A mecanum wheel holds its 15 slanted rollers between two identical rings. This is the ring for one hand of wheel; 240 a year.

- Rollers: evenly spaced, middles 66.7 mm from the wheel axis, axes at 45 degrees to it. Seen from the ring's outer face, each roller's near end is swung counter-clockwise.
- Each roller's sleeves are 39 mm long, centred between the rings, and are clamped at their ends by an M3 stud and nuts.
- The rings' inner faces are 39 mm apart, on six 10 mm spacers with M5 screws on a 100 mm circle. One screw is in line with a roller's middle.
- A fixed housing, 70 mm across, reaches through the ring's middle.
- The tread rolls on a 76.2 mm radius; stay inside 75.
- One roller end can bring 369 N towards the wheel axis.

Each roller end needs a face square to its own axis, so every ring needs 15 faces at 45 degrees. Milling them from solid would be slow. I laser cut a 2 mm blank of S355MC steel and bend up 15 tabs. The steel takes the 2 mm inside radius, and a round relief at the inner end of each bend keeps it from tearing.

A tab's plane contains the wheel's radius, so the roller's load acts edgewise on it. With 369 N about 8 mm from the bend, across a 13.5 mm wide root, the stress is about 49 MPa. Flatwise the same tab would be far weaker.

The flat behind each bend decides the material. The load passes 6 mm to the side of the ring sheet's middle plane, so it bends the tooth flatwise. There the tooth is 17.4 mm wide and 2 mm thick, and 369 N x 6 mm gives about 191 MPa. The load also passes about 18 mm beside the tooth's middle, edgewise, and with the plain thrust that adds about 76 MPa. 5052-H32 can yield from about 160 MPa, so an aluminium ring would bend here. S355MC yields at 355 MPa, a third above the sum of 267 MPa.

The ring is zinc plated after bending, to keep rust off the cut edges. It weighs 142 g, where aluminium would weigh 48 g. The other hand's ring carries the same load, so I have asked its designer for the same 2 mm steel.

The stud holes are 3.1 mm. The tab tips are rounded to 4.2 mm about them and stay 3.7 mm inside the rolling circle. The 84 mm bore passes the housing with 7 mm all round, and six 5.5 mm holes take the spacer screws.

The model, in build123d:

```python
"""Ring right."""

import functools
import math
from build123d import *

CLEAR = {2: 2.4, 2.5: 2.9, 3: 3.4, 4: 4.5, 5: 5.5}  # clearance holes
DOWN = (Align.CENTER, Align.CENTER, Align.MAX)
WHEEL_R = 76.2
ROLLERS = 15
ROLLER_ANGLE = 45
ROLLER_D = 19
ROLLER_R = WHEEL_R - ROLLER_D / 2
ROLLER_SPAN = 39
RING_T, RING_GAP, RING_BORE, RING_BEND = 2, 39, 84, 2  # S355MC steel, zinc plated: 5052-H32 would yield behind the bends
TAB_IN, TAB_OUT, TAB_TIP, TAB_RELIEF, AXLE_HOLE = 57.5, 71, 4.2, 1, 3.1
BOLT_CIRCLE = 100
BOLTS = 6


def turned(point, degrees):
    c, s = math.cos(math.radians(degrees)), math.sin(math.radians(degrees))
    return point[0] * c - point[1] * s, point[0] * s + point[1] * c


def blind_holes(places, d, depth):
    with Locations(*places):
        Cylinder(d / 2, depth, align=DOWN, mode=Mode.SUBTRACT)


TAB_CORNER = ROLLER_SPAN / 2 / math.sin(math.radians(ROLLER_ANGLE)) - RING_GAP / 2  # where a tab's inner face meets the ring's
TAB_SETBACK = RING_BEND * math.tan(math.radians(ROLLER_ANGLE / 2))
TAB_START = TAB_CORNER - TAB_SETBACK
TAB_REACH = RING_GAP / 2 / math.sin(math.radians(ROLLER_ANGLE)) - ROLLER_SPAN / 2 - TAB_SETBACK  # from the bend to the hole
ROLLER_PITCH = 360 / ROLLERS


def ring_disc():
    """The flat part of a ring: a ratchet of teeth, each ending at its bend, with a round relief under it."""
    root = TAB_START - 1.5
    with BuildSketch() as disc:
        with BuildLine():
            for k in range(ROLLERS):
                here = lambda u, v, step=k: turned((u, v), step * ROLLER_PITCH)
                low = TAB_IN - 2 * TAB_RELIEF
                Polyline(here(low, root + 1.5, k - 1), here(TAB_OUT, TAB_START - 4), here(TAB_OUT, TAB_START), here(TAB_IN, TAB_START), here(TAB_IN, root))
                ThreePointArc(here(TAB_IN, root), here(TAB_IN - TAB_RELIEF, root - TAB_RELIEF), here(low, root))
                Line(here(low, root), here(low, root + 1.5))
        make_face()
        Circle(RING_BORE / 2, mode=Mode.SUBTRACT)
        with PolarLocations(BOLT_CIRCLE / 2, BOLTS):
            Circle(CLEAR[5] / 2, mode=Mode.SUBTRACT)
    return disc.sketch


def ring_tab():
    """A tab's flat outline, y from the end of its bend."""
    with BuildSketch() as tab:
        with BuildLine():
            tip = CenterArc((ROLLER_R, TAB_REACH), TAB_TIP, 15, 125)
            Polyline(tip @ 1, (TAB_IN, 0), (TAB_OUT, 0), tip @ 0)
        make_face()
    return tab.sketch


TAB_PLANE = Location((0, TAB_START, -RING_BEND), (-ROLLER_ANGLE, 0, 0)) * Location((0, 0, RING_BEND))


@functools.cache
def make_ring_right():
    with BuildPart() as tab:
        with BuildSketch(Plane.XZ.offset(-TAB_START)):
            with Locations((TAB_IN, 0)):
                Rectangle(TAB_OUT - TAB_IN, RING_T, align=Align.MIN)
        revolve(axis=Axis((0, TAB_START, -RING_BEND), (-1, 0, 0)), revolution_arc=ROLLER_ANGLE)
        extrude(TAB_PLANE * ring_tab(), amount=RING_T, dir=Plane(TAB_PLANE).z_dir)
        blind_holes([TAB_PLANE * Location((ROLLER_R, TAB_REACH, RING_T))], AXLE_HOLE, RING_T)
    with BuildPart() as ring:
        extrude(ring_disc(), amount=RING_T, dir=(0, 0, 1))
        with PolarLocations(0, ROLLERS):
            add(tab.part)
    return ring.part


result = make_ring_right()
```
